A battery pack is lifted by a folding bail on each side, which must vanish into the wall when not in use. Design the recess that holds the bail; 4,000 a year. The datum is the middle of the wall's opening, on its outer face.

- Opening: 86.8 long, 36.8 high. Nothing may stand over 5 mm proud, and a steel plate lies 13.7 behind the face.
- Bail: 80 wide, with arms 4 wide and 6.8 thick. It turns on a 3.9 mm pin, 12.3 above the datum and 2.4 behind it. Folded, it hangs 27.7 below the pin, and a fingertip must get behind its grip. It must stop when it stands straight out.
- Load: 400 N upward, 25.2 from the pin.
- Two clamps, 1.5 thick, hold the recess from behind with M3 screws at ±37, ±13.5.
- A spring's 1 mm leg needs an anchorage 10.8 to the left, seen from outside, and 9.5 up.

The open bail needs a stop, and the recess's own upper edge can be it. The flange stands 2 mm proud, so that edge is 4.4 mm from the pin. It takes 400 x 25.2 / 4.4 = 2.3 kN, and the pin 1.9. Each 2 mm end wall then bears 950 N on a 3.9 mm pin, about 120 MPa. I choose 17-4PH, hardened so that the arms don't dent the edge.

A thin-walled pocket with bosses at several levels suits investment casting. Only the 4 mm pin holes, the threads and the spring's 2 mm hole are machined.

The flange, 94 x 42, covers the opening. The mouth is 82 x 32, which gives the bail 1 mm a side. The folded bail rests on the two lower corner bosses, and between them the floor lies 4.7 mm behind the grip, for a fingertip. The upper bosses stay 0.5 mm clear of the eyes.

All four bosses are tapped M3 from behind. They end 1.5 mm short of the floor's back, so the clamps lie flush at 12 mm.

The part in build123d (millimetres):

```python
"""Handle dish."""

from math import asin, degrees
from build123d import *

DISH_FLANGE, DISH_MOUTH, DISH_WALL, DISH_DEPTH = (94, 42), (82, 32), 2, 12
DISH_BODY = (DISH_MOUTH[0] + 2 * DISH_WALL, DISH_MOUTH[1] + 2 * DISH_WALL)
DISH_SEAT, DISH_SCREWS, DISH_ROOT = (12, 10), [(x, y) for y in (-13.5, 13.5) for x in (-37, 37)], 0.4  # a boss in each corner, with its screw
CLAMP_T = 1.5
BOSS_SINK = 3.6
BOSS_Z = CLAMP_T - DISH_DEPTH
BAIL_R = 3.4
PIN_D, PIN_Y, PIN_Z = 4, 12.3, -2.4
SEAT_Z = PIN_Z - BAIL_R
EYE_PLAY = 0.5  # between the bail's eyes and the upper bosses
COIL_R = 2.8
COIL_PITCH = 1.25
COIL_X = -30.5
COIL_REACH = 10
LEG_HOLE = 2
COIL_START = 270 - degrees(asin(COIL_R / COIL_REACH))
COIL_TURNS = 16 - (COIL_START - 180) / 360
LEG_AT = (COIL_X + COIL_TURNS * COIL_PITCH, PIN_Y - COIL_R)
SIDES = (-1, 1)


def grid(dx, dy):
    """The four corners of a hole pattern about its middle."""
    return [(i * dx / 2, j * dy / 2) for i in SIDES for j in SIDES]


def under(x, y, z):
    return Location((x, y, z), (180, 0, 0))


def side(way, x, y, z):
    """A place whose z points along way * x and whose y points up."""
    return Plane((x, y, z), (0, way, 0), (way, 0, 0)).location


def pocket_plan(grow, outer, inner):
    """The dish's mouth less its four bosses, grown all round; the radii of its outer and inner corners."""
    (length, width), (seat_l, seat_w) = (size + 2 * grow for size in DISH_MOUTH), DISH_SEAT
    with BuildSketch() as plan:
        RectangleRounded(length, width - 2 * seat_w, outer)
        RectangleRounded(length - 2 * seat_l, width, outer)
        fillet([plan.vertices().sort_by_distance(corner)[0] for corner in grid(length - 2 * seat_l, width - 2 * seat_w)], inner)
    return plan.sketch


def pocket(plan, floor):
    """A drafted hollow from the face of the dish's flange down to a floor."""
    with BuildPart() as hollow:
        extrude(Plane.XY.offset(DISH_WALL) * plan, floor - DISH_WALL, taper=1.5)
        fillet(hollow.edges().group_by(Axis.Z)[0], 0.5)
    return hollow.part


def dish_casting():
    """A cast pocket with a boss in each corner; the folded bail lies on the lower two, and fingertips pass behind its grip between them."""
    with BuildSketch() as half:
        RectangleRounded(DISH_MOUTH[0], DISH_MOUTH[1] - DISH_SEAT[1], 1.2)
    with BuildPart() as dish:
        with BuildSketch():
            RectangleRounded(*DISH_FLANGE, 3)
        extrude(amount=DISH_WALL, taper=2)
        fillet(dish.edges().group_by(Axis.Z)[-1], 0.6)
        with BuildSketch():
            RectangleRounded(*DISH_BODY, 2.8)
        extrude(amount=BOSS_Z, taper=1)
        fillet([edge for edge in dish.edges() if edge.is_interior], DISH_ROOT)
        with BuildSketch(Plane.XY.offset(BOSS_Z)):  # the pocket's floor, round which the clamp lies flush
            add(pocket_plan(DISH_WALL - 2 * DISH_ROOT, 2, 1))
        extrude(amount=-CLAMP_T, taper=1)
        for s, floor in zip(SIDES, (SEAT_Z, SEAT_Z - EYE_PLAY)):
            add(pocket(Pos(0, s * DISH_SEAT[1] / 2) * half.sketch, floor), mode=Mode.SUBTRACT)
        add(pocket(pocket_plan(0, 1.2, 1.2), BOSS_Z), mode=Mode.SUBTRACT)
    return dish.part


with BuildPart() as dish:
    add(dish_casting())
    with Locations(side(1, 0, PIN_Y, PIN_Z)):
        Hole(PIN_D / 2)
    with Locations(*[under(x, y, BOSS_Z) for x, y in DISH_SCREWS]):
        CounterSinkHole(1.5, BOSS_SINK / 2, SEAT_Z - BOSS_Z, 90)  # M3, through the boss
    with Locations(under(*LEG_AT, -DISH_DEPTH)):
        Hole(LEG_HOLE / 2, DISH_WALL)  # takes the spring's leg

result = dish.part
```
